Core of a small steering servo, between two covers. Sizes in mm: y from the lead end, z from the underside, x from the middle plane.
- Outside within 28.1 × 13.0; seams at z 6.2 and 18.4.
- Covers locate by lips 0.7 high, 0.5 in from the outside: the lower cover's rises into this piece, this piece's into the upper cover. The lower cover has a notch for the lead, 5.0 wide at the seam.
- Motor, 12 across, 10 over flats: axis y 20.05, face z 17.0, nose 4.0 × 0.7. Its 2.94 pinion reaches z 18.9.
- Angle sensor, 10 × 3.6, shaft 2.0: axis y 7.0, face z 17.0. Its lug, 1.6 wide, reaches y 13.0; a 1.4 × 3 screw with a 4.0 washer clamps its rim from below at x 3.3, y 12.25. It takes no side load.
- Output gear: runs at z 24.05 on the sensor's axis; 50 N down.
- Pin 1.2: y 14.2, foot z 17.4. Its 9.84 gear runs at z 18.8, reaches down to z 18.05 round a hollow 3.0 across, and is fitted from above.
- Pin 1.0: y 20.2, foot z 19.35. Its gear runs at z 20.55, hollow 6.5 across up to z 20.25.
- Screws 1.4: x ±4.7, y 1.8 and 26.3.
- Lead's soft neck, 5.2 wide: pressed down at z 6.2.
- Humid air; 300,000 yearly.

Every gear centre depends on this piece, so it is one injection moulding in PP-GF30, which is stiff and hardly swells in damp air. A 0.8 mm deck at z 17.0 to 17.8 carries motor and sensor below and gears above.

The motor's nose presses into a 3.99 mm bore, and four half-round ribs grip its flats by 0.05 mm a side at the deck. The sensor presses into a ribbed pocket.

A tower, 3.9 mm at its foot, rises to z 24.05. Its 7 mm long, 2.04 mm bore guides the sensor's shaft and takes the side load; three gussets tie it to the walls against the 50 N push.

The 1.0 mm pin stands directly over the motor pinion, so a bridge carries it, with its underside at z 19.05. The bridge is cut away toward the first gear, which drops past it. Both pins press by 0.01 mm into blind seats whose tops are the gears' running faces. So fine a press, like the 0.04 mm of play in the tower, is more than a new mould hits, so the core pins for these seats, the tower's bore and the motor's nose are corrected after the first shots. A tongue at the lower rim closes onto the lead's neck.

CAD program (CadQuery, mm):

```python
"""Middle case."""

import cadquery as cq
from math import radians, tan

LENGTH, WIDTH, CORNER_R = 28.1, 13.0, 0.4  # at the lower seam, where the case is widest
DRAFT = 0.5
LOWER_SEAM, UPPER_SEAM, SEAM_STEP = 6.2, 18.4, 0.1
A_Y, B_Y, C_Y = 7.0, 14.2, 20.2  # output; first and third gear; second gear
MOTOR_Y = 20.05
WALL = 1.0
LIP_H, LIP_INSET, LIP_PLAY, LIP_LEAD, UPPER_LIP_T = 0.7, 0.5, 0.05, 0.2, 0.6
DECK_UNDERSIDE, DECK_TOP = 17.0, 17.8  # the gear deck is sunk below the seam
SCREW_X = 4.7
SCREW_INSET = 1.8
COLUMN_R = 1.6
SCREW_CLEAR_D, SCREW_PILOT_D, SCREW_ROOM = 1.7, 1.2, 0.6
RIB, ROOM_CORNER_R, INNER_R, SMALL_LEAD = 0.8, 0.5, 0.3, 0.1
MOTOR_RIB_Y, MOTOR_RIB_D, MOTOR_RIB_L, RIB_LEAD_ANGLE, POT_RIB_H = 2.2, 1.2, 9.0, 20, 2.8
TOWER_D, GUSSET_REACH, GUSSET_TOP = 3.9, 5.0, 22.8  # lower bearing and thrust face of the output
SEAT_B_D, SEAT_B_TOP = 2.6, 18.8
BRIDGE_D, BRIDGE_UNDERSIDE, BRIDGE_TOP = 5.7, 19.05, 20.0  # carries pin C over the motor pinion
SEAT_C_D = 2.0
SEAT_C_TOP = 20.55
RUNNING_PLAY = 0.04  # on the diameter: the gears on their pins, and the shaft that locates the output gear in the tower
PIN_PRESS = 0.01  # on the diameter: the pins in their seats and the motor's nose in the deck; more would crack the filled plastic
UNIT_PRESS, UNIT_PLAY = 0.05, 0.05  # on each side of a bought unit: where ribs grip it; where it is only guided

WHEEL_1_TIP_R = 0.3 * (32 / 2 - 0.6 + 1.0)  # module * (count / 2 + shift + addendum)
FACE_2 = 1.3
FACE_3 = 2.4
GEAR_CLEAR, CASE_CLEAR = 0.3, 0.25  # between wheels that pass over each other; between a wheel and the case
GEAR_2_WEB = 0.8
GEAR_2_Z = BRIDGE_TOP + CASE_CLEAR + GEAR_2_WEB - FACE_2
GEAR_3_Z = GEAR_2_Z + FACE_2 + GEAR_CLEAR
OUTPUT_Z = GEAR_3_Z + FACE_3 + GEAR_CLEAR  # the top of the tower
PIN_B_D = 1.2
PIN_B_Z = 17.4
PIN_C_D = 1.0
PIN_C_Z = 19.35
MOTOR_D = 12.0
MOTOR_FLATS = 10.0
MOTOR_NOSE_D = 4.0
POT_D = 10.0
POT_H = 3.6
POT_LUG_W = 1.6
POT_SHAFT_D = 2.0
POT_REAR = DECK_UNDERSIDE - POT_H
POT_SCREW_AT, POT_BOSS_D, POT_CLAMP = (3.3, 12.25), 2.8, 0.05  # the boss ends short, so that the screw's washer bears on the rim
POT_SCREW_L = 3
NOTCH_W = 5.0
SCREW_PLACES = [(x, y) for y in (SCREW_INSET, LENGTH - SCREW_INSET) for x in (-SCREW_X, SCREW_X)]


def level(z, y=0.0):
    """A level workplane at height z, with its origin on the centre line at y."""
    return cq.Workplane("XY", origin=(0, y, z))


def flip(tool):
    """Turn a tool that runs up from the origin so that it runs down."""
    return tool.rotate((0, 0, 0), (1, 0, 0), 180)


def lean(height):
    """How far a drafted wall moves in over that height."""
    return abs(height) * tan(radians(DRAFT))


def case_outline(z, inset=0.0):
    """The case's outline at height z, or a line that far inside it."""
    inset += lean(z - LOWER_SEAM)
    outline = cq.Sketch().rect(WIDTH - 2 * inset, LENGTH - 2 * inset).vertices().fillet(CORNER_R)
    return level(z, LENGTH / 2).placeSketch(outline)


def room_outline(z, wall):
    """The room inside the walls at height z, between the four screw columns."""
    inset = wall + lean(z - LOWER_SEAM)
    wall_x, wall_y = WIDTH / 2 - inset, LENGTH / 2 - inset
    x, y = SCREW_X, LENGTH / 2 - SCREW_INSET
    near_x, near_y = x - COLUMN_R, y - COLUMN_R
    return (
        level(z, LENGTH / 2)
        .moveTo(wall_x, -near_y)
        .lineTo(wall_x, near_y)
        .lineTo(x, near_y)
        .tangentArcPoint((near_x, y), relative=False)
        .lineTo(near_x, wall_y)
        .lineTo(-near_x, wall_y)
        .lineTo(-near_x, y)
        .tangentArcPoint((-x, near_y), relative=False)
        .lineTo(-wall_x, near_y)
        .lineTo(-wall_x, -near_y)
        .lineTo(-x, -near_y)
        .tangentArcPoint((-near_x, -y), relative=False)
        .lineTo(-near_x, -wall_y)
        .lineTo(near_x, -wall_y)
        .lineTo(near_x, -y)
        .tangentArcPoint((x, -near_y), relative=False)
        .close()
    )


def drafted_room(mouth, end, wall):
    """The room from its mouth up to its closed end, with draft and rounded inside corners."""

    def at_walls(edge):
        c = edge.Center()
        upright = abs(c.z - (mouth + end) / 2) < INNER_R
        return upright and (abs(c.x) > SCREW_X + INNER_R or abs(c.y - LENGTH / 2) > LENGTH / 2 - SCREW_INSET + INNER_R)

    room = room_outline(mouth, wall).extrude(end - mouth, taper=DRAFT)
    room = room.edges().filter(at_walls).fillet(ROOM_CORNER_R)
    return room.faces(">Z").edges().fillet(INNER_R)


def rebate(z):
    """The step in a rim that takes the lip of the piece below."""
    return case_outline(z, LIP_INSET - LIP_PLAY).extrude(LIP_H)


def lip(z):
    """The spigot that locates the piece above, with its lead-in."""
    return case_outline(z, LIP_INSET).extrude(LIP_H).faces(">Z").edges().chamfer(LIP_LEAD)


def drafted_pin(d, height):
    """A round post or hole of diameter d at its foot that narrows as it rises."""
    return cq.Workplane(obj=cq.Solid.makeCone(d / 2, d / 2 - lean(height), height))


def pin_hole(d, depth, lead=LIP_LEAD):
    """A hole with a lead-in at its mouth, which lies at the origin; it runs up."""
    return (
        cq.Workplane("XZ")
        .polyline([(0, 0), (d / 2 + lead, 0), (d / 2, lead), (d / 2, depth), (0, depth)])
        .close()
        .revolve(360, (0, 0, 0), (0, 1, 0))
    )


mouth = LOWER_SEAM + LIP_H
lip_top = UPPER_SEAM + LIP_H
case = case_outline(LOWER_SEAM).extrude(UPPER_SEAM - LOWER_SEAM, taper=DRAFT).faces(">Z").edges().chamfer(SEAM_STEP)

# Upper lip with a pad at each screw, and the sunken gear deck inside it
case = case.union(lip(UPPER_SEAM))
case = case.cut(room_outline(DECK_TOP, LIP_INSET + UPPER_LIP_T).extrude(lip_top - DECK_TOP))
case = case.cut(rebate(LOWER_SEAM))
case = case.cut(drafted_room(mouth, DECK_UNDERSIDE, WALL))

# Tongue that closes the cable notch, so that the whole wall bears on the strain relief's neck
tongue_t = WALL - LIP_LEAD
case = case.union(
    level(LOWER_SEAM, WALL + lean(LIP_H) - tongue_t / 2).rect(NOTCH_W - 2 * LIP_PLAY, tongue_t).extrude(LIP_H)
)

# Four half-round crush ribs grip the motor's flats and take its torque; their lower ends lead it in
rib_x = (MOTOR_FLATS - 2 * UNIT_PRESS + MOTOR_RIB_D) / 2
motor_rib = flip(drafted_pin(MOTOR_RIB_D, MOTOR_RIB_L))
rib_lead = (
    level(DECK_UNDERSIDE - MOTOR_RIB_L, MOTOR_Y)
    .rect(WIDTH - 2 * WALL, MOTOR_D)
    .extrude(2 * WALL, taper=RIB_LEAD_ANGLE)
)
for x in (-rib_x, rib_x):
    for y in (MOTOR_Y - MOTOR_RIB_Y, MOTOR_Y + MOTOR_RIB_Y):
        case = case.union(motor_rib.translate((x, y, DECK_UNDERSIDE)).cut(rib_lead))

# Potentiometer pocket, a press fit: a cross wall with a keyway, three ribs and a boss for the screw
pocket_z = DECK_UNDERSIDE - POT_RIB_H
cross_wall_y = A_Y + POT_D / 2 + SMALL_LEAD
boss_at = (*POT_SCREW_AT, POT_REAR + POT_CLAMP)
pocket = (
    level(pocket_z, cross_wall_y)
    .rect(WIDTH - WALL, WALL)
    .extrude(POT_RIB_H)
    .cut(level(pocket_z, cross_wall_y).rect(POT_LUG_W + 2 * UNIT_PLAY, WALL).extrude(POT_RIB_H))
    .union(level(pocket_z, A_Y).rect(WIDTH - WALL, RIB).extrude(POT_RIB_H))
    .union(level(pocket_z, (WALL + A_Y) / 2).rect(RIB, A_Y).extrude(POT_RIB_H))
    .union(cq.Workplane("XY", origin=boss_at).circle(POT_BOSS_D / 2).extrude(POT_H - POT_CLAMP))
    .cut(pin_hole(SCREW_PILOT_D, POT_SCREW_L - POT_CLAMP + SCREW_ROOM, SMALL_LEAD).translate(boss_at))
    .cut(pin_hole(POT_D - 2 * UNIT_PRESS, POT_RIB_H, LIP_LEAD).translate((0, A_Y, pocket_z)))
    .cut(level(pocket_z - POT_H, A_Y).circle(POT_D / 2 - UNIT_PRESS + LIP_LEAD).extrude(POT_H))
)
case = case.union(pocket)

# Tower: the output gear stands on it, and its long bore keeps side loads off the potentiometer. Three gussets tie it to the walls
gusset_x = WIDTH / 2 - WALL
gussets = (
    level(DECK_TOP, A_Y)
    .polyline(
        [
            (-gusset_x, WALL / 2),
            (-gusset_x, -WALL / 2),
            (-WALL / 2, -WALL / 2),
            (-WALL / 2, WALL - A_Y),
            (WALL / 2, WALL - A_Y),
            (WALL / 2, -WALL / 2),
            (gusset_x, -WALL / 2),
            (gusset_x, WALL / 2),
        ]
    )
    .close()
    .extrude(GUSSET_TOP - DECK_TOP, taper=DRAFT)
)
gusset_slope = (
    cq.Workplane("XZ", origin=(0, A_Y, 0))
    .polyline([(GUSSET_REACH, lip_top), (WIDTH, lip_top), (WIDTH, GUSSET_TOP), (TOWER_D / 2 - INNER_R, GUSSET_TOP)])
    .close()
    .revolve(360, (0, 0, 0), (0, 1, 0))
)
case = case.union(gussets.cut(gusset_slope))
case = case.union(drafted_pin(TOWER_D, OUTPUT_Z - DECK_TOP).translate((0, A_Y, DECK_TOP)))
case = case.cut(
    pin_hole(POT_SHAFT_D + RUNNING_PLAY, OUTPUT_Z - DECK_UNDERSIDE, INNER_R).translate((0, A_Y, DECK_UNDERSIDE))
)

# Bridge over the motor pinion, open toward the first gear, which drops past it. The motor's nose is pressed into its bore
bridge = (
    level(DECK_TOP, MOTOR_Y)
    .circle(BRIDGE_D / 2)
    .extrude(BRIDGE_TOP - DECK_TOP)
    .cut(level(DECK_TOP, B_Y).circle(WHEEL_1_TIP_R + CASE_CLEAR).extrude(BRIDGE_TOP - DECK_TOP))
)
case = case.union(bridge)
case = case.cut(
    pin_hole(MOTOR_NOSE_D - PIN_PRESS, BRIDGE_UNDERSIDE - DECK_UNDERSIDE, LIP_LEAD).translate((0, MOTOR_Y, DECK_UNDERSIDE))
)

# Blind seats into which the two gear pins are pressed; their tops are the gears' thrust faces
case = case.union(level(BRIDGE_UNDERSIDE, C_Y).circle(SEAT_C_D / 2).extrude(SEAT_C_TOP - BRIDGE_UNDERSIDE))
case = case.union(level(DECK_TOP, B_Y).circle(SEAT_B_D / 2).extrude(SEAT_B_TOP - DECK_TOP))
for y, d, top, floor in ((B_Y, PIN_B_D, SEAT_B_TOP, PIN_B_Z), (C_Y, PIN_C_D, SEAT_C_TOP, PIN_C_Z)):
    case = case.cut(flip(pin_hole(d - PIN_PRESS, top - floor, SMALL_LEAD)).translate((0, y, top)))

# Screw holes, cored from both ends
half_hole = drafted_pin(SCREW_CLEAR_D, (UPPER_SEAM - LOWER_SEAM) / 2)
for x, y in SCREW_PLACES:
    case = case.cut(half_hole.translate((x, y, mouth)))
    case = case.cut(flip(half_hole).translate((x, y, lip_top)))

result = case
```
